The deck joins the units of a bulk pin feeder to its two supports. Datum: x from the middle, y from the front end, z from the supports' top.

- Supports: 10 wide at x ±78, 599 long; M5 screws at y 54, 229 and 354.
- Shaking feeder: 166 wide, 7 kg, M5 threads in its foot at x ±55, y 406 and 566.
- Two hopper blocks: M5 at x ±30, y 37 and 207; they bear about 10 kg.
- Controller: M5 at x 39 and 63, y 13. Level sensor: M5 at x -65, y 178.

All units stand on top and are screwed from below, with M5 x 16 screws into threads 12 deep. The space between the supports is free for 50 mm down. The opening in the machine's front is 186 wide. Dry hall, steady vibration, 25 a year.

Everything here is a flat face with screws through it, so I make the deck a plain plate, 166 x 599, laser-cut from 5052 and anodised. It ends flush with the supports' outer faces and leaves 10 mm on each side in the front opening.

It is 6 mm thick. Between the supports it spans 146 mm. With 100 N in the middle on a strip 100 wide, it sinks about 0.05 mm. The thickness also suits the screws: 16 - 6 leaves 10 mm in threads 12 deep, so none bottoms.

All holes are the same, 5.5 for M5. That gives every unit a little room for lining up, and needs no threads in the thin plate. The units can be built onto it on the bench before it goes onto the supports.

The model, in FreeCAD:

```python
"""Feeder deck."""

import FreeCAD as App
import Part
from FreeCAD import Vector


def pm(size, about=0):
    return (about - size, about + size)


def at(xs, ys, zs):
    """Every point of a grid; each of the three is a size or several."""
    xs, ys, zs = (v if isinstance(v, (tuple, list)) else (v,) for v in (xs, ys, zs))
    return [(x, y, z) for x in xs for y in ys for z in zs]


CLEARANCE = {2: 2.4, 3: 3.4, 4: 4.5, 5: 5.5, 6: 6.6, 8: 9, 10: 11, 12: 13.5}
FEEDER_HALF = 83
FEEDER_Y = (-779, -180)
FEEDER_BAR = (10, 50)
FEEDER_DECK_T = 6
FEEDER_BAR_X = FEEDER_HALF - FEEDER_BAR[0] / 2
FEEDER_BOLTS = (-550, -425)
FEEDER_DECK_SCREW = -725
SHAKER_Y = -293
SHAKER_SCREWS = at(pm(55), pm(80), 0)
ROD_BLOCK_Y = (-742, -572)
ROD_BLOCK_SCREWS = at(pm(30), 0, 0)
CONTROLLER_AT, LEVEL_AT, CONTROLLER_SCREWS = (57, -766), (-65, -601), at((-18, 6), 0, 0)


def clear(m, points, depth):
    """Clearance holes, as cylinders to cut."""
    return [Part.makeCylinder(CLEARANCE[m] / 2, depth, Vector(*point)) for point in points]


def moved(points, x=0, y=0, z=0):
    return [(p[0] + x, p[1] + y, p[2] + z) for p in points]


def span(sizes):
    return sizes[1] - sizes[0]


FEEDER_UNDER_SCREWS = [p for y in ROD_BLOCK_Y for p in moved(ROD_BLOCK_SCREWS, y=y)] + moved(CONTROLLER_SCREWS, *CONTROLLER_AT) + [(*LEVEL_AT, 0)]

front = FEEDER_Y[0]
deck = Part.makeBox(2 * FEEDER_HALF, span(FEEDER_Y), FEEDER_DECK_T, Vector(-FEEDER_HALF, 0, 0))
screws = at(pm(FEEDER_BAR_X), (*FEEDER_BOLTS, FEEDER_DECK_SCREW), 0) + moved(SHAKER_SCREWS, y=SHAKER_Y) + FEEDER_UNDER_SCREWS
deck = deck.cut(clear(5, moved(screws, y=-front), FEEDER_DECK_T))

result = deck
Part.show(result)
```
